The controller boxes on the rover's two middle legs must keep out dry, blowing sand. I need the seal behind the cover.

The box has a top and a floor plate, each 8 mm thick and 100 mm wide, with their outer faces 135 mm apart. The cover is a U of 2 mm sheet, 100 mm wide inside, with 2 mm inside bend radii. Its arms lie on the plates' sides. Its back stands 2.1 mm off the plates' front edges, and that gap is yours to fill over the full 100 × 135 mm.

The cover comes off now and then to reach the circuit board, so the seal should stay with it. Screws through the thin arms hold it, so don't push hard. One per box, two a year.

A soft seal suits thin sheet, so I use closed-cell EPDM foam with an adhesive face. It sticks inside the cover and comes away with it. At 3 mm thick it is squeezed to the 2.1 mm gap, by 30%: enough to follow uneven edges without bowing the cover.

The outline is the full 100 × 135 mm. The rim is 10 mm wide, so across the top and bottom it covers the whole 8 mm plate edge with 2 mm to spare for careless sticking. Down the sides there is no plate edge to press on; there the foam fills the cover's two bends, where sand would otherwise find a channel.

It is cut by laser from sheet in one piece, so there are no joints at the corners. The opening has 3 mm corner radii, which make the foam less likely to tear when it is peeled off its backing.

CAD program (CadQuery, mm):

```python
"""Middle box gasket, drawn flat. y is the height above the ground: the floor plate's underside is at 376, the top plate's upper face at 511."""

import cadquery as cq

UPRIGHT_W = 100
MID_FLOOR = 376
MID_TOP = 511
GASKET_T = 3
GASKET_RIM = 10
width = UPRIGHT_W
z0 = MID_FLOOR
z1 = MID_TOP

opening = (
    cq.Workplane("XY")
    .center(0, (z0 + z1) / 2)
    .rect(width - 2 * GASKET_RIM, z1 - z0 - 2 * GASKET_RIM)
    .extrude(GASKET_T)
    .edges("|Z")
    .fillet(3)
)

frame = (
    cq.Workplane("XY")
    .center(0, (z0 + z1) / 2)
    .rect(width, z1 - z0)
    .extrude(GASKET_T)
    .cut(opening)
)

result = frame
```
